The stem carries the handle's turn down to the ball of a gas valve and keeps the gas in. Heights are from the ball's centre.

- Ball: 28 mm, with a slot 4 mm wide, its floor at 11 mm.
- Housing: a 12.4 mm recess up to a shoulder at 16.3 mm, then a 9 mm reamed bore up to 25.2 mm. A 0.5 mm thrust washer, 12 mm across, lies under the shoulder.
- Handle: a socket 6.5 mm between flats and 9.1 mm across, 6 mm deep, its floor at 35.2 mm. Its flats run parallel to the ball's slot. An M4 screw reaches 7.5 mm into the stem.

It must go in through a 29 mm chamber, and mustn't come out under pressure with the handle off. Design for 3 N m, 5 bar in service and a 60 bar test, -15 to 60 °C, 200,000 a year.

Put in from below, the stem can hold itself in: a 12 mm collar under a 9 mm bore overlaps by 1.5 mm a side. Its top, at 15.8 mm, leaves room for the washer. At 24 mm long the stem stands upright in the chamber.

Two O-rings, 6.5 × 1.5 mm, seal the neck in series. Their grooves leave 1.25 mm for the cord, a squeeze of 17%, and are 2 mm wide so that the rubber has room.

The tang is 3.9 mm thick and ends 0.2 mm above the slot's floor. At 3 N m it sees about 3000 / (0.267 × 11.5 × 3.9²) = 64 MPa in shear. The flats above are 6.4 mm apart.

The M4 hole is tapped 10 mm deep and drilled 11.5 mm at full width, which ends 0.1 mm above the upper groove. The point of a 118° drill runs on about 1 mm, into the 6.5 mm core there. Even hollowed to the full 3.3 mm, that core would keep a wall of 1.6 mm and see 3000 / (π/16 × 6.5³ × (1 − (3.3/6.5)⁴)) = 60 MPa in shear at 3 N m, less than the tang.

All this is quick work in free-cutting C360 brass: turned, grooved and tapped from bar, then milled.

The part in CadQuery (millimetres):

```python
"""Stem."""

import cadquery as cq

RECESS_TOP = 16.3
NECK_BORE, STEM_PLAY = 9, 0.06
STEM_D = NECK_BORE - STEM_PLAY
TANG_W, TANG_Z, COLLAR_D, COLLAR_Z, STEM_TOP, STEM_CHAMFER = 3.9, 11.2, 12, 14.3, 35.2, 0.4
DRIVE_AF, DRIVE_L = 6.4, 6.4
WASHER_T = 0.5
COLLAR_TOP = RECESS_TOP - WASHER_T
RING_BORE = 6.5
GROOVE_W = 2
RING_ZS = (19.2, 22.6)
TAP_DRILL_D, TAP_DRILL_L, TAP_L = 3.3, 11.5, 10
SCREW_D = 4

stem = (
    cq.Workplane("XY", origin=(0, 0, TANG_Z))
    .circle(COLLAR_D / 2)
    .extrude(COLLAR_TOP - TANG_Z)
    .faces(">Z")
    .workplane()
    .circle(STEM_D / 2)
    .extrude(STEM_TOP - COLLAR_TOP)
    .faces(">Z")
    .edges()
    .chamfer(STEM_CHAMFER)
)

# O-ring grooves
for z in RING_ZS:
    groove = (
        cq.Workplane("XY", origin=(0, 0, z))
        .circle(COLLAR_D / 2)
        .circle(RING_BORE / 2)
        .extrude(GROOVE_W / 2, both=True)
    )
    stem = stem.cut(groove)

# Tang for the ball, flats for the handle
for width, z, length in ((TANG_W, TANG_Z, COLLAR_Z - TANG_Z), (DRIVE_AF, STEM_TOP - DRIVE_L, DRIVE_L)):
    flats = (
        cq.Workplane("XY", origin=(0, 0, z))
        .circle(COLLAR_D)
        .rect(width, COLLAR_D + 1)
        .extrude(length)
    )
    stem = stem.cut(flats)

# M4 hole
result = (
    stem.faces(">Z")
    .workplane(origin=(0, 0, STEM_TOP))
    .cboreHole(TAP_DRILL_D, SCREW_D, TAP_L, TAP_DRILL_L)
)
```
